You are designing the top of a pool robot's body. Origin at its centre, z from the floor.

Below it:
- Chassis side walls at x ±166, their top edge through (y, z) (±133, 93), (±112, 127) and (±82, 146).
- Chassis end decks, z 93 to 96, which fit inside the body's ends with 0.25 mm play.
- Four posts at (±130, ±108), tops at z 174, each with a 4.8 mm hole reached from below.
- Two foam floats at x ±128.5, y 0, each with a 7 mm hole that is pressed onto a boss.

Through it:
- A 70 mm outlet unit on the centre line, z 184 to 222. It twists out by 30° and has two grooves at z 207 to 210.
- The supply plug, at x 62, 28 mm over its corners, from z 230.5 up. It screws onto an 18 mm socket that comes up from below.
- Two filter baskets, x ±104, y 44.5 to 122 and mirrored.

On it:
- Lids that close over the baskets, hinged on 6 mm pins at y ±156, z 154. Their hinge arms, up to 72 mm wide, pass through the roof. A keeper with two screws at (±38, ±151) closes each hinge's seats from below.
- Two sprung latches on each lid, at x ±123. Their barbs, tops at z 198.9, need an edge to catch under.
- Handle hubs of 26.2 mm bore, x ±175.5 to ±186, at z 184.5.
- A panel on each end, held by four screws from inside, at (±75, 162) and (±122, 146) and mirrored.

Loads: 160 N through the hubs, 200 N down on the outlet. The body floods, and trapped air must escape upward. The pump sucks from inside, so seams must be close. Sun and chlorine. 20,000 yearly.

Handle, lids, outlet and posts all meet here, so I make roof, central spine, shoulders and both noses as one injection moulding, 2.8 mm thick. ASA holds its colour and toughness in the sun.

Each handle pivot is a hollow journal moulded on the shoulder, formed by a slide. With 80 N about 25 mm out from its root, it sees roughly 2 MPa. A skirt outside it and four ribs inside stiffen it.

The outlet unit hangs on two lugs, each about 13 mm long and 3 mm high. Under 200 N they shear at 100/(13 × 3) = 2.6 MPa.

Four bosses reach down to the posts and take screws from below, so none show on top. The side edges follow the chassis walls with a 0.2 mm gap, which limits the leak without a gasket.

The lids lie in rebates 3 mm deep, and finger recesses beside the spine give access to their edges. Half-round seats under each nose take the hinge pins. A 3 mm hole in each crest of the spine lets air out.

CAD program (build123d, mm):

```python
"""Upper shell. Roof, spine, faceted shoulders and both noses in one moulding, with the filter bays and the handle's pivots."""

import functools
import math
from build123d import *

WALL = 2.8
DRAFT = 1.0
LEAST_DRAFT = 0.6
SHUT_OFF = 3  # draft of an opening, where steel shuts on steel
PILOT = {2.9: 2.3, 3.5: 2.8, 4.2: 3.4}  # cored holes for ISO 7049 screws in plastics
CLEAR = {2.9: 3.4, 3.5: 4.1, 4.2: 4.8}
BOSS_D = 7.5
ROOF = (218.5, 285)
SHELL_FOOT_Z = 93
SPINE_HALF = 44
SPINE_SECTION = [(34, 1), (54, 6.2), (55, 7.2), (66, 11), (67, 12.3), (73.5, 14.2), (88, 14.2), (95, 13.6), (102, 8.6), (103, 7.2), (115, 0.6), (118, -0.8)]  # x, height over the roof
NOSE_SECTION = [(190, 70), (189.3, 99), (185.4, 119.5), (173.5, 142), (131, 222)]  # y, z on the centre line
NOSE_PLAN = [(0, 0), (55, 3.7), (100, 13), (130, 22), (150, 31), (175, 50)]  # x, set-back
BROW_SECTION = [(217, 80), (112.3, 229)]
BROW_PLAN = [(0, 0), (55, 1.5), (100, 7.2), (125, 15), (150, 27.5), (175, 49)]
FACET_VALLEYS = [(151, 0, 216), (151, 50, 211.3), (150, 97, 197), (152, 135, 179), (152, 200, 160)]
FACET_PEAKS = [(165.1, 26, 200), (165.2, 77, 190), (165.3, 113, 173), (165.6, 165, 156)]
FLANK_X, FLANK_Z = 165.8, 150
SIDE_NOTCH = [(133, SHELL_FOOT_Z), (112, 127), (82, 146)]  # y, z: here the chassis wall takes over
SEAM = 0.2
FINGER_X, FINGER_Y, FINGER_Z = (110, 136), (31, 51), 202
BAY_X, BAY_Y = 105.5, 125  # opening of a filter bay
BAY_WALL_Z = 191
BLEED_X, BLEED_D = 86, 3  # a hole in each crest of the spine lets the air out
ENTRY_X, ENTRY_Z, COLLAR_D = 62, 230, 33
TOWER_AT = (130, 108)
TOWER_Z = 174
LID_EDGE = (141, 143, 121.5, 152.5, 35)
REBATE = 3.0
REBATE_EDGE = (*LID_EDGE[:3], LID_EDGE[3] + 1.2, LID_EDGE[4])  # the lid's front edge needs room to swing
HINGE_Y = 156
HINGE_Z = 154
HINGE_PIN_D = 6
HINGE_HALF = 26
NOTCH_Y = 143
PAD_HALF = 36
KEEPER_X = 38
KEEPER_Z = 149
LATCH_X = sum(FINGER_X) / 2
LATCH_HALF = 6.5
LATCH_Z = (178, 210.5)
BARB = (4.5, 2.3)
PANEL_SCREWS = [(75, 162, 140), (122, 146, 146)]  # x, y, z of the boss's end
PIVOT_Z = 184.5
HUB_D = 40
HUB_X = (175.5, 198)
JOURNAL_D = 26
HUB_WEB_X = (186, 188.5)
PIVOT_PLAY = 0.3
PIVOT_END = HUB_WEB_X[1] + PIVOT_PLAY
GRILLE_D = 70
LUG_Z, LUG_R, LUG_ARC, LUG_TURN = (207, 210), 33.6, 21, 30  # the outlet unit's bayonet
FLOAT_X = 128.5
FLOAT_Z = (116, 166.2, 198.5)


def tan(degrees):
    return math.tan(math.radians(degrees))


def both(points):
    """Points and their mirror images in x."""
    return [(s * p[0], *p[1:]) for p in points for s in (1, -1)]


def corners(x, y):
    return [(x, y), (-x, y), (-x, -y), (x, -y)]


def ends(shapes):
    """Each shape, and the same turned to the other end of the robot."""
    return [shape.rotate(Axis.Z, turn, transform=True) for shape in shapes for turn in (0, 180)]


def peg(d, start, end, draft=0.0):
    """A round of diameter d at start that narrows toward end by the draft."""
    way = Vector(end) - Vector(start)
    plane = Plane(origin=start, z_dir=way)
    if not draft:
        return Solid.make_cylinder(d / 2, way.length, plane)
    return Solid.make_cone(d / 2, d / 2 - way.length * tan(draft), way.length, plane)


def cored(d, mouth, end):
    """A cored hole with draft, of diameter d half way down."""
    return peg(d + (Vector(end) - Vector(mouth)).length * tan(LEAST_DRAFT), mouth, end, LEAST_DRAFT)


def turned(profile, axis=Axis.Z, arc=360):
    """A closed profile of (radius, station) revolved about the z or x axis."""
    points = [(r, 0, s) if axis == Axis.Z else (s, r, 0) for r, s in profile]
    return Solid.revolve(Face(Wire.make_polygon(points)), arc, axis)


def ruled(*outlines):
    return Solid.make_loft([o if isinstance(o, Wire) else Wire.make_polygon(o) for o in outlines], ruled=True)


def oblong(x0, x1, y0, y1, z, r=0):
    wire = Wire.make_polygon([(x0, y0, z), (x1, y0, z), (x1, y1, z), (x0, y1, z)])
    return Face(wire).fillet_2d(r, wire.vertices()).outer_wire() if r else wire


def block(x0, x1, y0, y1, z0, z1, draft=0.0, r=0):
    """A block with this plan at z0, whose sides lean in toward z1 by the draft."""
    d = abs(z1 - z0) * tan(draft)
    return ruled(oblong(x0, x1, y0, y1, z0, r), oblong(x0 + d, x1 - d, y0 + d, y1 - d, z1, r and r - d))


def across(profile, x0, x1):
    """A profile of (y, z) drawn out along x."""
    return Solid.extrude(Face(Wire.make_polygon([(x0, y, z) for y, z in profile])), (x1 - x0, 0, 0))


def inset(profile, by):
    """An open profile moved to its left by a distance, corners kept sharp."""
    points = [Vector(p) for p in profile]
    normals = [Vector(-(b - a).Y, (b - a).X).normalized() for a, b in zip(points, points[1:])]
    mitres = [(a + b) / (1 + a.dot(b)) for a, b in zip(normals[:1] + normals, normals + normals[-1:])]
    return [((p + m * by).X, (p + m * by).Y) for p, m in zip(points, mitres)]


def arch_z(arch, y):
    return arch[0] - arch[1] + math.sqrt(arch[1] ** 2 - y ** 2)


def arched(arch, under=0.0):
    """All that lies below an arch."""
    plane = Plane(origin=(-190, 0, arch[0] - arch[1]), x_dir=(0, 0, -1), z_dir=(1, 0, 0))
    return Solid.make_cylinder(arch[1] - under, 380, plane)


def grown(outline, by):
    return (outline[0] + by, outline[1] + by, outline[2] + 0.7 * by, outline[3] + by, outline[4] + 0.4 * by)


def lid_line(outline, back):
    """The five runs of an outline on the lid, each as points in plan, from the spine round the front and back."""
    x_back, x, y, y_front, blend = outline
    x_back += (x - x_back) * (back - SPINE_HALF) / (y - SPINE_HALF)
    bow = lambda u: Vector(u, y_front - (y_front - y) * (u / x) ** 2)
    start, corner, reach = Vector(x_back, back), Vector(x, y), x - blend
    first = corner + (start - corner).normalized() * blend
    slope = 2 * (y_front - y) * reach / x ** 2
    knee = corner + (corner - start) * ((bow(reach).Y - slope * blend - y) / (y - back))
    steps = [k / 6 for k in range(7)]
    side = [start + (first - start) * t for t in steps]
    turn = [first * (1 - t) ** 2 + knee * 2 * t * (1 - t) + bow(reach) * t * t for t in steps]
    front = [bow(reach * (1 - 2 * t)) for t in steps]
    return [side, turn, front, *([Vector(-p.X, p.Y) for p in run[::-1]] for run in (turn, side))]


def bank(foot, top, past=(0.2, 0.2), back=30):
    """A solid whose flank slopes from one outline on the lid to another and is upright above and below. Each is (outline, arch, height over the arch)."""
    low, high = ([[Vector(p.X, p.Y, arch_z(arch, p.Y) + h) for p in run] for run in lid_line(outline, back)] for outline, arch, h in (foot, top))

    def wire(t, z=None):
        runs = [[a + (b - a) * t for a, b in zip(*pair)] for pair in zip(low, high)]
        runs = [[Vector(p.X, p.Y, z or p.Z) for p in run] for run in runs]
        return Wire([*(Edge.make_spline(run, parameters=list(range(7))) for run in runs), Edge.make_line(runs[-1][-1], runs[0][0])])

    return ruled(wire(-past[0], 140), wire(-past[0]), wire(1 + past[1]), wire(1 + past[1], 260))


def bowed(section, plan, under, back):
    """An end of the robot: a centre-line section (y, z) swept along a bowed plan, taken in by a depth."""
    def wire(y, z):
        half = [(x - 0.35 * under * (x / 160) ** 3, y - d + 0.03 * under * (x / 160) ** 2) for x, d in plan]
        points = [(-x, v, z) for x, v in half[:0:-1]] + [(x, v, z) for x, v in half]
        stations = [-x for x, _ in plan[:0:-1]] + [x for x, _ in plan]
        rest = [points[-1], (points[-1][0], back, z), (points[0][0], back, z), points[0]]
        return Wire([Edge.make_spline(points, parameters=stations), *(Edge.make_line(a, b) for a, b in zip(rest, rest[1:]))])

    return ruled(*(wire(y, z) for y, z in inset(section, under)))


@functools.cache
def nose(under):
    """Nose and brow of the end at +y."""
    return (bowed(NOSE_SECTION, NOSE_PLAN, under, -20) & bowed(BROW_SECTION, BROW_PLAN, under, -10)).solid()


def faceted(under):
    """The body between its two faceted shoulders."""
    row = lambda points, dx, dz: [Vector(x - dx * under, y, z - dz * under) for x, y, z in [(x, -y, z) for x, y, z in points[::-1] if y] + points]
    valleys, peaks = row(FACET_VALLEYS, 0.9, 0.6), row(FACET_PEAKS, 1.02, 0.45)
    eaves = [p + Vector(-20, 0, 24) for p in valleys]
    waist = [Vector(FLANK_X - under, p.Y, FLANK_Z) for p in valleys]
    foot = [Vector(FLANK_X + 0.9 - under, p.Y, 75) for p in (valleys[0], valleys[-1])]
    other = lambda p: Vector(-p.X, p.Y, p.Z)
    side = [[*waist, *foot[::-1]]]
    for k, peak in enumerate(peaks):
        ring = [valleys[k], valleys[k + 1], waist[k + 1], waist[k]]
        side += [[ring[i - 1], ring[i], peak] for i in range(4)] + [[eaves[k], eaves[k + 1], valleys[k + 1], valleys[k]]]
    caps = [[eaves[k], valleys[k], waist[k], foot[k]] for k in (0, -1)] + [foot] + [eaves[k:k + 2] for k in range(len(peaks))]
    faces = side + [[other(p) for p in face] for face in side] + [cap + [other(p) for p in cap[::-1]] for cap in caps]
    return Solid(Shell([Face(Wire.make_polygon(face)) for face in faces])).fix()


@functools.cache
def hull(under):
    """The closed skin of the upper shell, taken in by a depth: roof, spine, shoulders, noses and the rebates of both lids."""
    crest = inset([(x, ROOF[1] + h) for x, h in [(-x, h) for x, h in SPINE_SECTION[::-1]] + SPINE_SECTION], -under)
    spine = turned([(r, x) for x, r in crest] + [(ROOF[1] - 12, crest[-1][0]), (ROOF[1] - 12, crest[0][0])], Axis.X, 19)
    end = nose(under) & block(-200, 200, 0, 220, 60, 240)
    with BuildPart() as part:
        add(ends([end]))
        add(faceted(under), mode=Mode.INTERSECT)
        add(arched(ROOF, under), mode=Mode.INTERSECT)
        add(spine.rotate(Axis.X, 80.5).translate((0, 0, ROOF[0] - ROOF[1])))
        add(ends([rebate(under)]), mode=Mode.SUBTRACT)
    return part.part


def beyond_spine(under):
    """All that lies beyond the drafted end wall of the spine."""
    return across([(SPINE_HALF - under - 0.4, 255), (SPINE_HALF - under + 0.9, 150), (220, 150), (220, 255)], -180, 180)


def rebate(under):
    """The room of one lid, with its two finger recesses and the pockets in which its latches swing."""
    flank = bank((grown(REBATE_EDGE, 0.5 + under), ROOF, -REBATE), (grown(REBATE_EDGE, 1.8 + under), ROOF, 0), past=(1.5, 1))
    fingers = [block(s * sum(FINGER_X) / 2 - w, s * sum(FINGER_X) / 2 + w, FINGER_Y[0] - under, FINGER_Y[1] + under, 225, FINGER_Z - under, DRAFT, 2 + under)
               for s in (1, -1) for w in [(FINGER_X[1] - FINGER_X[0]) / 2 + under]]
    return ((flank - arched(ROOF, REBATE + under)) & beyond_spine(under)).fuse(*fingers, *(latch_pocket(x, under) for x in (LATCH_X, -LATCH_X)))


def latch_pocket(x, under):
    half, y = LATCH_HALF + 0.5 + under, SPINE_HALF - under
    return ruled(oblong(x - half, x + half, y + 0.5, SPINE_HALF + 13 + under, LATCH_Z[0] - 1.5 - under), oblong(x - half - 0.6, x + half + 0.6, y + 0.1, SPINE_HALF + 40 + under, 218))


def barb_windows():
    """Under the floor of each finger recess, whose edge is the latch's catch."""
    half = BARB[0] + 1.8
    return [block(x - half, x + half, SPINE_HALF - 5, SPINE_HALF + 1.8, LATCH_Z[0] - 5, FINGER_Z - WALL, SHUT_OFF) for x in (LATCH_X, -LATCH_X)]


def side_notch(by=0.0):
    half = inset([(SIDE_NOTCH[0][0] + 8, SHELL_FOOT_Z - 13), *SIDE_NOTCH[1:], (0, SIDE_NOTCH[-1][1])], -by)[:-1]
    return half + [(-y, z) for y, z in half[::-1]]


def bay(z, play=0.0):
    """The opening of a filter bay down to a height, less a play."""
    return block(-BAY_X + play, BAY_X - play, 30, BAY_Y - play, 235, z, SHUT_OFF, 6 - play) & beyond_spine(-play)


def ring_x(d_out, d_in, x0, x1, y=0.0, z=0.0, draft=LEAST_DRAFT):
    """A tube along x that stands on x0 and thins toward x1."""
    d = abs(x1 - x0) * tan(draft)
    return turned([(d_in / 2, x0), (d_out / 2, x0), (d_out / 2 - d, x1), (d_in / 2 + d, x1)], Axis.X).translate((0, y, z))


def pivot_boss():
    """The handle's pivot on the +x shoulder: skirt, journal and screw boss. The hub turns freely on it, behind a washer."""
    root, end = 146, HUB_X[0] - 0.5
    with BuildPart() as part:
        add(ring_x(HUB_D + 0.6, HUB_D - 5, root, end))
        add(ring_x(JOURNAL_D + 0.6, JOURNAL_D - 5.6, root, HUB_WEB_X[0] - PIVOT_PLAY))
        add(peg(9.8, (root, 0, 0), (PIVOT_END, 0, 0), LEAST_DRAFT))
        for a in (45, 135, 225, 315):
            add(ruled(*([(x, 4, -t), (x, 11.5, -t), (x, 11.5, t), (x, 4, t)] for x, t in ((root, 1.1), (HUB_WEB_X[0] - 1, 0.65)))).rotate(Axis.X, a))
        add(peg(PILOT[4.2] + 0.2, (PIVOT_END + 0.3, 0, 0), (159, 0, 0), LEAST_DRAFT), mode=Mode.SUBTRACT)
    return part.part.translate((0, 0, PIVOT_Z))


def outlet_bore():
    return peg(GRILLE_D + 0.8, (0, 0, LUG_Z[0]), (0, 0, 230), -LEAST_DRAFT)


def sectors(r0, r1, z0, z1, a0, a1):
    """A sector of a ring about z, and its opposite."""
    return ends([turned([(r0, z0), (r1, z0), (r1, z1), (r0, z1)], arc=a1 - a0).rotate(Axis.Z, a0)])


towers = corners(*TOWER_AT)
with BuildPart() as inside:  # bosses and ribs
    add([peg(9, (x, y, TOWER_Z), (x, y, 200), -LEAST_DRAFT) for x, y in towers])
    add(peg(GRILLE_D + 5.2, (0, 0, LUG_Z[0]), (0, 0, 230), -LEAST_DRAFT))
    add([peg(BOSS_D, (x, 0, FLOAT_Z[1] + 16), (x, 0, 230), -LEAST_DRAFT) for x in (FLOAT_X, -FLOAT_X)])
    add(peg(COLLAR_D + 0.6, (ENTRY_X, 0, ENTRY_Z - WALL), (ENTRY_X, 0, 240), -DRAFT))
    add(ends([peg(12.8, (x, y, z - 2.4), (x, y, z + 30), -DRAFT) for x, y, z in both(PANEL_SCREWS)]))
    add(ends([block(-BAY_X - 0.5, BAY_X + 0.5, SPINE_HALF - 2.3, SPINE_HALF + 0.9, BAY_WALL_Z, 232, -1.2)]))
    add(ends([peg(BOSS_D, (x, HINGE_Y - 5, KEEPER_Z), (x, HINGE_Y - 5, 180), -LEAST_DRAFT) for x in (KEEPER_X, -KEEPER_X)]))
    add(ends([block(x - 1.5, x + 1.5, HINGE_Y - 9, HINGE_Y + 12, HINGE_Z - HINGE_PIN_D / 2, 180, -LEAST_DRAFT) for x in (HINGE_HALF + 2.2, -HINGE_HALF - 2.2)]))
    add(hull(WALL / 2), mode=Mode.INTERSECT)
with BuildPart() as part:
    add(hull(0))
    add(peg(COLLAR_D, (ENTRY_X, 0, ENTRY_Z), (ENTRY_X, 0, 220), -3))
    boss = pivot_boss()
    add([boss, boss.mirror(Plane.YZ)])
    add(hull(WALL), mode=Mode.SUBTRACT)
    add([block(-200, 200, -220, 220, 60, SHELL_FOOT_Z), across(side_notch(SEAM), -180, 180) - block(-150, 150, -220, 220, 60, 160)], mode=Mode.SUBTRACT)
    add(inside.part)
    add(ends([bay(160), block(-PAD_HALF - 1.5, PAD_HALF + 1.5, 110, NOTCH_Y, 235, 160, LEAST_DRAFT)]), mode=Mode.SUBTRACT)
    add([outlet_bore(), *ends(barb_windows())], mode=Mode.SUBTRACT)
    add(sectors(LUG_R, GRILLE_D / 2 + 1.2, *LUG_Z, -LUG_TURN - LUG_ARC / 2, LUG_ARC / 2 - LUG_TURN))  # lugs of the outlet unit's bayonet
    add(turned([(0, 210), (14.5, 210), (14.2, ENTRY_Z - WALL), (10.2, ENTRY_Z - WALL), (10.2, ENTRY_Z), (15, ENTRY_Z), (15.5, 240), (0, 240)]).translate((ENTRY_X, 0, 0)), mode=Mode.SUBTRACT)
    holes = [cored(PILOT[4.2], (x, y, TOWER_Z), (x, y, TOWER_Z + 15)) for x, y in towers]
    holes += [peg(BLEED_D, (x, 0, 226), (x, 0, 236)) for x in (BLEED_X, -BLEED_X)]
    holes += [peg(4.4, (x, 0, FLOAT_Z[1] + 16), (x, 0, 215), LEAST_DRAFT) for x in (FLOAT_X, -FLOAT_X)]
    holes += ends([cored(PILOT[3.5], (x, HINGE_Y - 5, KEEPER_Z), (x, HINGE_Y - 5, KEEPER_Z + 18.5)) for x in (KEEPER_X, -KEEPER_X)])
    holes += ends([turned([(0, z - 3), (CLEAR[3.5] / 2, z - 3), (CLEAR[3.5] / 2, z), (4.1, z), (4.7, z + 34), (0, z + 34)]).translate((x, y, 0)) for x, y, z in both(PANEL_SCREWS)])
    r, seat = HINGE_PIN_D / 2 + 0.15, HINGE_HALF + 6
    holes += ends([peg(2 * r, (-seat, HINGE_Y, HINGE_Z), (seat, HINGE_Y, HINGE_Z)) + block(-seat, seat, HINGE_Y - r, HINGE_Y + r, HINGE_Z - 4, HINGE_Z)])
    add(holes, mode=Mode.SUBTRACT)

result = part.part
```
